This is the outboard half of a track-drive gearbox. Datum: the joint face and the output axis, x forward, z outboard. The hull's inner face is at z 44.

- Output: a bearing housing, 86 pilot, with four M8 screws on a 108 circle at 45 degrees. Its gear is 154 across and reaches z 24.
- Countershaft at x 92: a roller bearing 35 outside, 11 wide, starting at z 28, with 0.15 end float.
- M10 screws at (-95, 0), (-40, ±86) and (185, ±86). The cover's enter 16 from the joint; the hull's enter 15 from outside, only at (-95, 0) and in the upper pair. At (240, 0) one screw passes right through.
- Two 6 mm dowels, at (224, 49) and (-79, -49).
- Two M8 jacking screws in the cover, which press on the joint face at (72.5, ±90).

The track pulls 5.3 kN at z 164. The countershaft bearing sees about 4.3 kN. Oil inside, mud outside. The same part serves both sides of the machine, turned over; 600 a year.

Bearing seats, screw columns and an oil-tight shell in one piece call for a casting. At 600 a year a die would not pay, so it is sand-cast in iron, which also holds the bearing well.

The shell is a round-ended box with 88 mm end radii, 6 mm walls and 2 degrees of draft. That leaves about 4 mm round the output gear. Inside, a 128 boss rises to z 28, so the output housing gets 16 mm of bore and thread. The four M8 threads come out in the oil, so they take sealant, as do the housing's flange and the joint face. A 70 boss carries the countershaft's pocket, with a 28 relief so that the inner ring runs free.

Six columns of 24 run the full 44 depth. Five are threaded right through, so the cover's screws and the hull's share a thread: 16 + 15 leaves 13 between their tips. The sixth is drilled 11.

Joint face, back, bores and pocket are machined. The bearing pocket is 35.01, so its ring slides in through a chamfer.

The model, in CadQuery:

```python
"""Gear case."""

import math
import cadquery as cq

CLEAR = {3: 3.4, 5: 5.5, 6: 6.6, 8: 9, 10: 11, 12: 12.5}  # clearance holes
BEARINGS = {"NJ202": (15, 35, 11), 6005: (25, 47, 12), 6205: (25, 52, 15), 6207: (35, 72, 17)}  # bore, outside, width
EDGE = 0.5
RING_PLAY = 0.01
END_PLAY = 0.3
CASE_H, CASE_R, CASE_L, CASE_WALL, CASE_FLOOR, CASE_ROOM, DRAFT = 44, 88, 145, 6, 6, 28, 2
COLUMN_D = 24
COLUMN_R = 95
COLUMN_TURN = 65
DOWEL_TURN = 32
DOWEL_D = 6
SLOW_M = 2
SLOW_PINION = 17
SLOW_GEAR = 75
COUNTER_X = SLOW_M * (SLOW_PINION + SLOW_GEAR) / 2
SNOUT_D = 86
SNOUT_FLANGE = 128
SNOUT_PCD = 108
SIDES = (1, -1)


def polar(r, degrees, centre=(0, 0)):
    return centre[0] + r * math.cos(math.radians(degrees)), centre[1] + r * math.sin(math.radians(degrees))


def holes(d, spots, depth):
    return cq.Workplane("XY").pushPoints(spots).circle(d / 2).extrude(depth)


def ring_of(r, count, first=0, centre=(0, 0)):
    return [polar(r, first + 360 * k / count, centre) for k in range(count)]


COLUMNS = [polar(COLUMN_R, turn + a, (x, 0)) for x, turn in ((CASE_L, 0), (0, 180)) for a in (-COLUMN_TURN, 0, COLUMN_TURN)]
DOWELS = [polar(COLUMN_R - 2, DOWEL_TURN, (CASE_L, 0)), polar(COLUMN_R - 2, 180 + DOWEL_TURN)]
JACKS = [(CASE_L / 2, side * (CASE_R + 2)) for side in SIDES]  # two M8 screws here push the cover off its dowels
TIE_COLUMN = COLUMNS[1]  # the motor stands on the cover here and leaves no room for a head: the screw comes from outside the hull, through the case into the cover
CASE_SCREWS = [spot for spot in COLUMNS if spot != TIE_COLUMN]
CASE_BOSSES = [((0, 0), SNOUT_FLANGE, CASE_ROOM), ((COUNTER_X - 8, 0), 70, CASE_ROOM)]  # place, diameter, height of its face
SNOUT_BOLTS = ring_of(SNOUT_PCD / 2, 4, 45)
DOWEL_DEPTH = 10
POCKET_D, POCKET_RELIEF, POCKET_FLOOR = BEARINGS["NJ202"][1] + RING_PLAY, 28, CASE_ROOM + BEARINGS["NJ202"][2] + END_PLAY / 2
CASE_SLOPE = math.tan(math.radians(DRAFT))


def drafted(a, b, r, height):
    """A round-ended prism from place a to place b, which has radius r at z = 0 and narrows upward."""
    span = math.dist(a, b)
    top = r - CASE_SLOPE * height
    plane = cq.Plane(
        origin=((a[0] + b[0]) / 2, (a[1] + b[1]) / 2, 0),
        xDir=(b[0] - a[0], b[1] - a[1], 0),
        normal=(0, 0, 1),
    )
    return (
        cq.Workplane(plane)
        .slot2D(span + 2 * r, 2 * r)
        .workplane(offset=height)
        .slot2D(span + 2 * top, 2 * top)
        .loft(ruled=True)
    )


def case_room(bosses):
    room = drafted((0, 0), (CASE_L, 0), CASE_R - CASE_WALL, CASE_H - CASE_FLOOR).faces(">Z").edges().fillet(3)
    for (x, y), d, face in bosses:
        room = room.cut(cq.Solid.makeCone(d / 2, d / 2 + CASE_SLOPE * CASE_H, CASE_H, pnt=cq.Vector(x, y, face)))
    return room


def case_outside():
    """One half of the gearbox, with its joint face at z = 0."""
    case = drafted((0, 0), (CASE_L, 0), CASE_R, CASE_H)
    for d, spots in ((COLUMN_D, COLUMNS), (COLUMN_D - 6, DOWELS + JACKS)):
        for x, y in spots:
            case = case.union(drafted((x, y), (min(max(x, 0), CASE_L), 0), d / 2, CASE_H))
    return case.edges().filter(lambda edge: abs(edge.tangentAt(0.5).z) > 0.9).fillet(4)


case = case_outside().cut(case_room(CASE_BOSSES))
case = case.cut(holes(POCKET_RELIEF, [(COUNTER_X, 0)], POCKET_FLOOR + 1))  # clears the inner ring
for d, spots, mouth, floor in ((POCKET_D, [(COUNTER_X, 0)], CASE_ROOM, POCKET_FLOOR), (DOWEL_D, DOWELS, 0, DOWEL_DEPTH)):
    case = case.cut(holes(d, spots, floor))
    for x, y in spots:
        case = case.cut(cq.Solid.makeCone(d / 2 + EDGE, d / 2, EDGE, pnt=cq.Vector(x, y, mouth)))

case = (
    case.cut(holes(SNOUT_D, [(0, 0)], CASE_H))
    .cut(holes(8, SNOUT_BOLTS, CASE_H))
    .cut(holes(10, CASE_SCREWS, CASE_H))
    .cut(holes(CLEAR[10], [TIE_COLUMN], CASE_H))
)

result = case
```
